Hair winds round the side brushes of a robot vacuum and creeps up the shaft into the bearing. Find me something that stops it.

The shaft is 5.92 mm across and turns at 150 rpm. Its bush is 10 mm outside and ends flush with a plastic boss that is 13.3 mm across. The flat top of the brush, 8.8 mm across, turns 1 mm below that face, and can float 0.3 mm up or down. The drag must stay small against the 0.025 N m that the brush has to work with. Two per robot, 200,000 a year.

A rubber lip seal would rub hard on a shaft this small, and only hair and dust have to be kept out. A felt ring closes the gap with little drag, and it gives when the brush floats up.

The ring is 1 mm thick, so it just fills the space between the boss and the top of the brush at mid float. With the brush at its lowest, 0.3 mm stays open there. The hole is 6 mm and lies close round the 5.92 mm shaft. The outside is 12.4 mm. That stays within the boss and leaves a band 1.2 mm wide beyond the bush, where the washer can be glued to plastic and not to oily bronze. It also reaches past the 8.8 mm face that rubs on it.

A flat ring needs no mould, so it is die-cut from felt sheet.

The model, in build123d:

```python
"""Felt washer."""

from build123d import *

DRAFT = 0.6


def disc(d, *centres, bore=0):
    with BuildSketch(mode=Mode.PRIVATE) as s:
        with Locations(*(centres or [(0, 0)])):
            Circle(d / 2)
            if bore:
                Circle(bore / 2, mode=Mode.SUBTRACT)
    return s.sketch


def prism(outline, z0, z1, taper=DRAFT, on=Plane.XY):
    """The outline at z0, extruded to z1; it narrows on the way by the draft angle."""
    solids = []
    for face in outline.faces():
        solid = Solid.extrude(face.moved(Location((0, 0, z0))), (0, 0, z1 - z0))
        if taper:
            walls = [f for f in solid.faces() if abs(f.normal_at().Z) < 0.1]
            solid = solid.draft(walls, Plane((0, 0, z0), z_dir=(0, 0, z1 - z0)), taper)
        solids.append(solid.moved(on.location))
    return solids[0] if len(solids) == 1 else Compound(solids)


def pad(outline, z0, z1, taper=DRAFT, on=Plane.XY):
    add(prism(outline, z0, z1, taper, on).solids())


def plate(outline, z0, z1, on=Plane.XY):
    pad(outline, z0, z1, 0, on)


outline = disc(12.4, bore=6)
thickness = 1

with BuildPart() as piece:
    plate(outline, 0, thickness)

result = piece.part
```
